Front and sides of a robot's left upper arm, which hold the elbow servo. Datum: the elbow's axis in the arm's middle; x forward, y outward, z up, in mm.

- Servo: 46 thick plus a 0.5 shim, between the sides. M2.5 threads in both faces at x ±17, z 17 and 41. Its horn and an opposite idler, 22 across, stand out on the axis. The servo comes in from below with both fitted.
- Forearm plates turn outside y ±30.
- Arm's top piece: underside at z 147. Outer flanges, inner faces y ±25.25, have M3 screw holes at x −11 and 18, z 136. Inner flanges, outer faces y ±23.25, have M3 threads at x −19, z 67 and 89.
- The cable loom enters the outer side at x −14, z 113, through a grommet for a 16 hole.
- Elbow torque 8.4 N m peak; bending at the top about 7 N m.
- 20 a year.

The servo must slide in from below with horn and idler already on, so the piece is a U with a slot in each side. The slots are 24 mm wide, 2 mm more than the horn, and run from the open foot to 12 mm above the axis.

The sides stand 46.5 mm apart inside, which fits servo and shim. With 2 mm sheet their outer faces come to y ±25.25, between the top piece's flanges and 5 mm clear of the forearm.

Eight screws hold the servo's case, each 20.8 mm from their pattern's middle. At 8.4 N m each takes about 8,400/(8 × 20.8) = 50 N. The two sides, 60 mm deep, bear the 7 N m at about 3 MPa, so 2 mm of 5052-H32 aluminium has ample strength. The piece is laser-cut, folded and powder-coated.

Press nuts near the top take the outer flanges' screws; plain holes serve the inner ones. Only the outer side has the loom's hole.

CAD program (CadQuery, mm):

```python
"""Left upper arm channel. x forward, y outward, z up; the origin lies in the arm's middle, 248 above the elbow's axis."""

import cadquery as cq

FRAME = 2
BEND_RADIUS = 2
CLEAR = {2.5: 2.9, 3: 3.4}
CLINCH = 4.2  # press nut's shank
SHIM = 0.5  # a fork is so much wider than what slides into it; a shim, picked to suit, then fills the gap
UPPER_ARM, UPPER_TOP, UPPER_X, UPPER_Y = 248, -99, 30, 25 + SHIM / 2
LOOM_ENTRY = (-14, -135)
GROMMET_D = 16
HORN_D = 22
UPPER_FOOT = -UPPER_ARM - 20

SERVO_HOLES = [(x, -UPPER_ARM + z) for x in (-17, 17) for z in (17, 41)]
COLLAR_SEAM = [(-11, UPPER_TOP - 13), (18, UPPER_TOP - 13)]
SPINE_SEAM = [(-19, -181), (-19, -159)]

top = UPPER_TOP - 2 * FRAME - 0.5
height = top - UPPER_FOOT

# the folded sheet, open toward -x
inside = (
    cq.Workplane("XY", origin=(-UPPER_X, 0, UPPER_FOOT))
    .box(2 * UPPER_X - FRAME, 2 * (UPPER_Y - FRAME), height, centered=(False, True, False))
    .edges("|Z and >X")
    .fillet(BEND_RADIUS)
)
channel = (
    cq.Workplane("XY", origin=(-UPPER_X, 0, UPPER_FOOT))
    .box(2 * UPPER_X, 2 * UPPER_Y, height, centered=(False, True, False))
    .edges("|Z and >X")
    .fillet(BEND_RADIUS + FRAME)
    .cut(inside)
)
channel = channel.faces("<X").edges("|Y").edges("<Z").fillet(8)
channel = channel.faces("<X").edges("|Y").edges(">Z").fillet(2)

# the horn and the idler slide in
horn_slots = (
    cq.Workplane("XZ")
    .center(0, UPPER_FOOT)
    .slot2D(40 + HORN_D + 2, HORN_D + 2, 90)
    .extrude(UPPER_Y + 5, both=True)
)
channel = channel.cut(horn_slots)

# holes through both sides
sides = cq.Workplane("XZ", origin=(0, -UPPER_Y - 5, 0))
channel = channel.copyWorkplane(sides).pushPoints(SERVO_HOLES).hole(CLEAR[2.5])
channel = channel.copyWorkplane(sides).pushPoints(COLLAR_SEAM).hole(CLINCH)
channel = channel.copyWorkplane(sides).pushPoints(SPINE_SEAM).hole(CLEAR[3])

# the loom's entry, in the outer side only
channel = channel.copyWorkplane(cq.Workplane("XZ")).pushPoints([LOOM_ENTRY]).hole(GROMMET_D)

# the front's hole, level with the elbow's axis
front = cq.Workplane("YZ", origin=(UPPER_X + 5, 0, 0))
channel = channel.copyWorkplane(front).pushPoints([(0, -UPPER_ARM)]).hole(7)

result = channel
```
